- Job: close the hollow underside of a robot's cast base, and carry a coiled cable loom that slides on it as the robot turns.
- Datum: the base's vertical axis and its mounting face, which stands on a flat floor.
- The casting has a rebate 292 mm square with R115 corners. Its floor lies 5 mm above the mounting face.
- Eight M4 threads, 8 mm deep, open in that floor at (±128, ±80) and (±80, ±128).
- The hollow inside the rebate is about 282 mm across.
- The loom is 30 mm thick and lies directly on the inner side, which must be smooth.
- Nothing may stand below the mounting face.
- Workshop air, dust and splashes.
- 400 a year.

The 5 mm rebate decides the thickness, because plate and screw heads must both disappear in it. I use 2 mm mild steel. An M4 button head is 2.2 mm high and its locking washer 0.5 mm, so the stack is 4.7 mm and clears the floor by 0.3 mm. A 3 mm plate would make 5.7 mm and lift the robot off its foot.

The outline is 291 mm square with R114.5 corners, which leaves 0.5 mm all round in the rebate. Eight 4.5 mm clearance holes match the threads, with about 3.6 mm of metal outside each.

The plate is flat and has no other openings, so the loom slides on an unbroken face and all the heads stay outside. Laser cutting makes outline and holes in one step without a tool. Zinc plating protects both faces and the cut edges.

The part in OpenSCAD (millimetres):

```openscad
// Bottom plate. z = 0 is its inner face, which lies on the rebate's floor, 5 mm above the mounting face; z points down, and x = y = 0 is the base's axis.

$fn = 360;

CLEAR = 4.5;  // M4

function corners(u, v) = [[u, v], [-u, v], [-u, -v], [u, -v]];

BOTTOM = [146, 115];  // half the width, corner radius
BOTTOM_SCREWS = concat(corners(128, 80), corners(80, 128));
thickness = 2;

module oblong(width, r) {
    offset(r = r) square(width - 2 * r, center = true);
}

module holes(places, d) {
    for (p = places) translate(p) circle(d = d);
}

linear_extrude(height = thickness)
    difference() {
        oblong(2 * (BOTTOM[0] - 0.5), BOTTOM[1] - 0.5);
        holes(BOTTOM_SCREWS, CLEAR);
    }
```
